This tube runs along the front edge of a bath bench and turns down at each end into the top of a leg. Datum: the middle of its top run, on the axis, x along the bench.

- The leg axes meet the run at x = ±315 and go down 2° outward endwise and 5° outward to the front.
- M5 screws pass up through it into the seat at x = −249, −199, −21, 29, 145 and 245.
- Down the left leg from its corner: a sleeve of 25.4 mm bore goes round it, with an M6 bolt at 81 and a 4.8 mm rivet at 131.
- Down the right leg: M6 bolts at 71 and 121, and a 4.8 mm rivet through the inward wall at 151.
- 20 mm spigots reach from 61 down out of both ends. The legs push on those ends at 161.

Two such rails share a 1,335 N sitter, 300 mm wide; proof is 1.5 times. The feet stand up to 666 mm apart along x and may slide. Wet room. 30,000 a year.

The sleeve and the spigots set the outside at 25 mm and the bore just over 20 mm. A 2.3 mm wall gives a 20.4 mm bore, so the spigots slide in with 0.4 mm of play.

The worst section is at mid-span, where screw holes cut the top and bottom walls. The moment is 667 × (666 − 150) / 4 = 86 Nm, and 602 mm³ of section modulus remains: 143 MPa, or 214 at proof. That calls for 6061-T6, which yields at about 240 MPa.

One tube with two bends needs no corner joints. It is rotary-draw bent before ageing to T6, to a 60 mm radius, 2.4 diameters. Each bend takes up 58 mm from its corner, so the spigots stop just short of it, and every hole lies in a straight. The holes are drilled in a jig after bending: 5.3 mm for the M5 screws, 6.5 for the M6 bolts and 4.9 for the rivets. Anodising protects the tube from soap and water.

The model, in CadQuery:

```python
"""Front rail.

The origin is the middle of the bench, level with the axis of the top run and 168 mm behind it; x runs along the bench, y to the rear and z up.
"""

import math
import cadquery as cq

SIDES = (-1, 1)  # left and right
TUBE_D = 25
TUBE_WALL = 2.3
BOLT_HOLE = 6.5
SCREW_HOLE = 5.3
RIVET_HOLE = 4.9
RAIL_Y = 168
CORNER_X = 315
RAIL_BEND = 60
SPLAY_X, SPLAY_Y = 2, 5
STUB_END = 161
SLEEVE_BOLT, SLEEVE_RIVET, BRACE_BOLTS = 81, 131, (71, 121)
LEG_HOLES = {-1: [(SLEEVE_BOLT, BOLT_HOLE), (SLEEVE_RIVET, RIVET_HOLE)], 1: [(down, BOLT_HOLE) for down in BRACE_BOLTS]}
SPIGOT_RIVET = 151
COMMODE_X = -110
TRANSFER_X = 220
TRANSFER_SCREWS = (-75, 25)
BACK_X = 114
GUIDE_SCREW = 25
COMMODE_SCREWS = [s * BACK_X + t * GUIDE_SCREW for s in SIDES for t in SIDES]


def on_leg(sx, down):
    """A place on a leg, in the rail's plane: x along the bench, y up."""
    splay = math.radians(SPLAY_X)
    return sx * (CORNER_X + down * math.sin(splay)), -down * math.cos(splay)


# The rail's plane leans with the legs and faces away from the middle of the bench
lean = math.radians(SPLAY_Y)
rail_plane = cq.Plane(origin=(0, -RAIL_Y, 0), xDir=(1, 0, 0), normal=(0, -math.cos(lean), math.sin(lean)))

# Centre line, bent at both corners
bend = RAIL_BEND * math.tan(math.radians(90 - SPLAY_X) / 2)  # from a corner to the ends of its arc
path = (
    cq.Workplane(rail_plane)
    .moveTo(*on_leg(-1, STUB_END))
    .lineTo(*on_leg(-1, bend))
    .tangentArcPoint((bend - CORNER_X, 0), relative=False)
    .lineTo(CORNER_X - bend, 0)
    .tangentArcPoint(on_leg(1, bend), relative=False)
    .lineTo(*on_leg(1, STUB_END))
)

# Tube
start = rail_plane.toWorldCoords(on_leg(-1, STUB_END))
corner = rail_plane.toWorldCoords(on_leg(-1, 0))
result = (
    cq.Workplane(cq.Plane(origin=start, normal=corner - start))
    .circle(TUBE_D / 2)
    .circle(TUBE_D / 2 - TUBE_WALL)
    .sweep(path)
)

# Holes across the legs
for sx in SIDES:
    for down, d in LEG_HOLES[sx]:
        result = result.cut(
            cq.Workplane(rail_plane).moveTo(*on_leg(sx, down)).circle(d / 2).extrude(TUBE_D, both=True)
        )

# Spigot rivet, only in the wall that faces the middle of the bench
result = result.cut(
    cq.Workplane(rail_plane).moveTo(*on_leg(1, SPIGOT_RIVET)).circle(RIVET_HOLE / 2).extrude(-TUBE_D)
)

# Upright screw holes through the rail
screws = [COMMODE_X + x for x in COMMODE_SCREWS] + [TRANSFER_X + x for x in TRANSFER_SCREWS]
result = result.cut(
    cq.Workplane("XY")
    .pushPoints([(x, -RAIL_Y) for x in screws])
    .circle(SCREW_HOLE / 2)
    .extrude(TUBE_D, both=True)
)
```
